This is the plus contact for one AAA cell in a toy's holder, and it must also keep the cell from lifting out, since a spring pushes the cell against it with 7 N. The cell's plus cap is at most 3.8 mm across and at least 0.8 mm high. The contact passes through a 3.2 mm hole in a 0.3 mm brass strip and 1.0 mm of plastic wall, and must clamp the two together for good; outside, it has a round recess 8.0 mm across and 0.7 mm deep to end in. Indoor use, 0.7 A, 60,000 pieces a year.

A headed brass rivet does all three jobs: contact, clamp and catch. Nickel plating keeps the face clean.

The head is 6.3 mm across and 1.1 mm high, with a nest 0.5 mm deep. The nest is 3.9 mm wide at the bottom for the largest cap and flares to 4.7 mm, so the cap finds its way in. The shortest cap still reaches the bottom with 0.3 mm to spare before the cell's shoulder touches the head. To leave, the cell has to push its spring back by the nest's depth.

The shank is 3.0 mm with a 2.2 mm bore, so its wall is only 0.4 mm. It splits into six petals that fold outward with little force, which spares the thin plastic. Once set, they span 6.2 mm and stand 0.6 mm high, inside the recess. The bore stops short of the head and leaves 1.0 mm of solid brass behind the nest.

CAD program (build123d, mm):

```python
"""Contact rivet. The plus contact: the cell's cap nests in its head, and can't leave without squeezing the spring."""

from build123d import *

END_T = 1.7
RECESS_DEPTH = 0.7
STRIP_T = 0.3
RIVET_D = 3.0
RIVET_BORE = 2.2
RIVET_HEAD_D = 6.3
RIVET_HEAD_H = 1.1
RIVET_FLOOR, RIVET_EDGE = 0.4, 0.2
NEST_D, NEST_MOUTH, NEST_DEPTH = 3.9, 4.7, 0.5  # takes the R03 plus cap, 3.8 across at most and 0.8 high at least
PETALS = 6
PETAL_W = 1.3
PETAL_R = 3.1
PETAL_H = 0.6
GRIP = STRIP_T + END_T - RECESS_DEPTH
CONTACT_HEAD = [(0, NEST_DEPTH - RIVET_HEAD_H), (NEST_D / 2, NEST_DEPTH - RIVET_HEAD_H), (NEST_MOUTH / 2, -RIVET_HEAD_H), (RIVET_HEAD_D / 2 - RIVET_EDGE, -RIVET_HEAD_H),
                (RIVET_HEAD_D / 2, RIVET_EDGE - RIVET_HEAD_H), (RIVET_HEAD_D / 2, 0), (RIVET_D / 2, 0)]
head = CONTACT_HEAD
grip = GRIP
petal_r = PETAL_R

shank, bore = RIVET_D / 2, RIVET_BORE / 2
with BuildPart() as rivet:
    with BuildSketch(Plane.XZ):
        with BuildLine():
            Polyline((bore, grip + 0.15), (bore, RIVET_FLOOR), (0, RIVET_FLOOR), *head, (shank, grip), (petal_r, grip), (petal_r, grip + 0.15))
            ThreePointArc((petal_r, grip + 0.15), ((bore + petal_r) / 2, grip + PETAL_H), (bore, grip + 0.15))
        make_face()
    revolve(axis=Axis.Z)
    with BuildSketch(Plane.XY.offset(grip)):
        Circle(petal_r + 1)
        with PolarLocations(petal_r / 2, PETALS, 90):
            Rectangle(petal_r, PETAL_W, mode=Mode.SUBTRACT)
    extrude(amount=2 * PETAL_H, mode=Mode.SUBTRACT)

result = rivet.part
```
